Toy quadcopter, one shaft per rotor, 800,000 a year. It joins a gear wheel at the bottom to a propeller at the top and runs in two ball bearings. Heights are from its lower end.

- Gear hub, acetal: 0 to 4.2 mm, bore 2.93 mm, pressed on.
- Bearings, 3 mm bore: 4.2 to 6.2 mm and 19.6 to 21.6 mm. The shaft must slide through both by hand.
- Propeller hub: from 21.9 mm up. Its bore is 3.02 mm, with a flat 1.22 mm from the axis between 30.1 and 35.9 mm. The hub's seat for the screw is at 35.9 mm.
- An M1.6 × 4 screw with a 3.8 mm collar holds the propeller from above. It must tighten without squeezing the hub.

It carries 5.5 mN m, 0.42 N of pull and 5,500 rpm. The craft is short of mass budget.

Bearings and a tiny thread call for steel. The shaft is turned from thick-walled tube in free-cutting 11SMnPb30. The tube's 1.25 mm bore is already the tapping size for M1.6, so no deep hole is drilled. It also brings the shaft to 1.6 g, against 2.0 g solid.

The outside is ground to 2.98 mm, which slides through the 3 mm bearings and still presses in the gear's 2.93 mm bore. A knurl at the lower end carries the torque into the acetal.

At 36 mm long, the shaft stands 0.1 mm above the hub's seat, so the screw's collar tightens on steel. The thread is 5 mm deep for the 4 mm screw. A flat 1.2 mm from the axis, 6 mm long, drives the propeller. It leaves only 0.4 mm of wall over the thread, the shaft's thinnest place.

The part in FreeCAD (millimetres):

```python
"""Rotor shaft."""

import FreeCAD as App
import Part
from FreeCAD import Vector

SHAFT_D = 2.98
SHAFT_BORE = 1.25
SHAFT_L = 36
SHAFT_FLAT = 1.2
FLAT_L = 6
SHAFT_THREAD = 1.6
THREAD_L = 5


def make_rotor_shaft():
    """Thick-walled tube: knurled for the gear below, with a flat and an M1.6 thread for the propeller above. The knurl is drawn smooth"""
    shaft = Part.makeCylinder(SHAFT_D / 2, SHAFT_L)
    rims = [e for e in shaft.Edges if isinstance(e.Curve, Part.Circle)]
    shaft = shaft.makeChamfer(0.2, rims)
    bore = Part.makeCylinder(SHAFT_BORE / 2, SHAFT_L)
    thread = Part.makeCylinder(SHAFT_THREAD / 2, THREAD_L, Vector(0, 0, SHAFT_L - THREAD_L))
    flat = Part.makeBox(4, 2, FLAT_L, Vector(-2, SHAFT_FLAT, SHAFT_L - FLAT_L))
    return shaft.cut(bore).cut(thread).cut(flat).removeSplitter()


result = make_rotor_shaft()
Part.show(result)
```
